An encoder's code disc has to be carried on a motor shaft that turns at up to 6000 rpm. Its track must end up within 0.003 of the true axis, adjusted on the running shaft before the adhesive is cured.

Stations from the rear face of the shaft's bearing:
- Bearing: only the inner ring, 3 to 4 across, may be touched.
- Fixed plate with a 6.4 hole, to 1.2; then a fixed bore of 7.5, to 7.3.
- Shaft: 2.99, ending at 9.4, with a flat 1.2 from the axis between 7.0 and 9.4.
- Glass disc: 9 x 5 x 0.5, front face at 10.8.
- A disc magnet, 4 x 1.5, magnetised across, with its rear face at 11.3. A magnetic sensor behind it counts turns.

The hub must come off again for repair, and can be reached from the side behind 7.3. 4,000 a year.

Brass C360 doesn't shunt the small magnet's field, and it turns cleanly. Bore and disc seat are cut in one chucking, so that the disc starts out true.

A nose 4 mm across and 1.4 long passes through the plate and rests on the inner ring alone. Behind it the body widens to 6.4, with 0.55 all round in the fixed bore.

The body ends in a shoulder at 10.8, a ring 0.7 wide under the glass. The spigot behind it is 4.9, so the disc can be moved 0.05 each way while its track is centred. The magnet sits in a pocket, 4.1 across and 1.5 deep, flush with the disc's rear face.

The bore is 3.0 over the 2.99 shaft, with a 0.2 chamfer at the mouth. An M1.6 set screw at 8.2 meets the middle of the flat, and has 1.7 of brass for its thread. It is reached just behind the fixed bore, and lets the hub come off.

The model, in build123d:

```python
"""Hub. Z runs rearward from the rear face of the shaft's bearing.

A name that ends in _AT is measured from the motor's flange face instead; the bearing's rear face lies at 23.2 there.
"""

from build123d import *

EDGE = 0.2
LEAD_IN = 0.3
M16 = (1.6, 0.35, 1.25)
JOURNAL_D = 3
BRACKET_END_AT = 23.2
HUB_NOSE_D, HUB_NOSE_L = 4, 1.4
HUB_D = 6.4
SET_SCREW_AT = 31.4
DISC_AT = 34
DISC_BORE = 5
DISC_T = 0.5
DISC_PLAY = 0.05  # a side on the hub: room to centre the track on the running shaft
TURN_MAGNET_L = 1.5
MAGNET_POCKET_D = 4.1
HIGH = (Align.CENTER, Align.CENTER, Align.MAX)


def from_above(x, y, z):
    """The place of a hole or screw that goes down into a top face."""
    return Pos(x, y, z) * Rot(-90, 0, 0)


seat = DISC_AT - BRACKET_END_AT
length, bore, pocket = seat + DISC_T, JOURNAL_D / 2, MAGNET_POCKET_D / 2
with BuildPart() as hub:
    with BuildSketch(Plane.XZ):
        Polygon((bore, EDGE), (bore + EDGE, 0), (HUB_NOSE_D / 2, 0), (HUB_NOSE_D / 2, HUB_NOSE_L), (HUB_D / 2 - LEAD_IN, HUB_NOSE_L), (HUB_D / 2, HUB_NOSE_L + LEAD_IN),
                (HUB_D / 2, seat), (DISC_BORE / 2 - DISC_PLAY, seat), (DISC_BORE / 2 - DISC_PLAY, length), (pocket, length), (pocket, length - TURN_MAGNET_L), (bore, length - TURN_MAGNET_L), align=None)
    revolve(axis=Axis.Z)
    with Locations(from_above(0, HUB_D / 2, SET_SCREW_AT - BRACKET_END_AT)):
        Cylinder(M16[0] / 2, HUB_D / 2, align=HIGH, mode=Mode.SUBTRACT)

result = hub.part
```
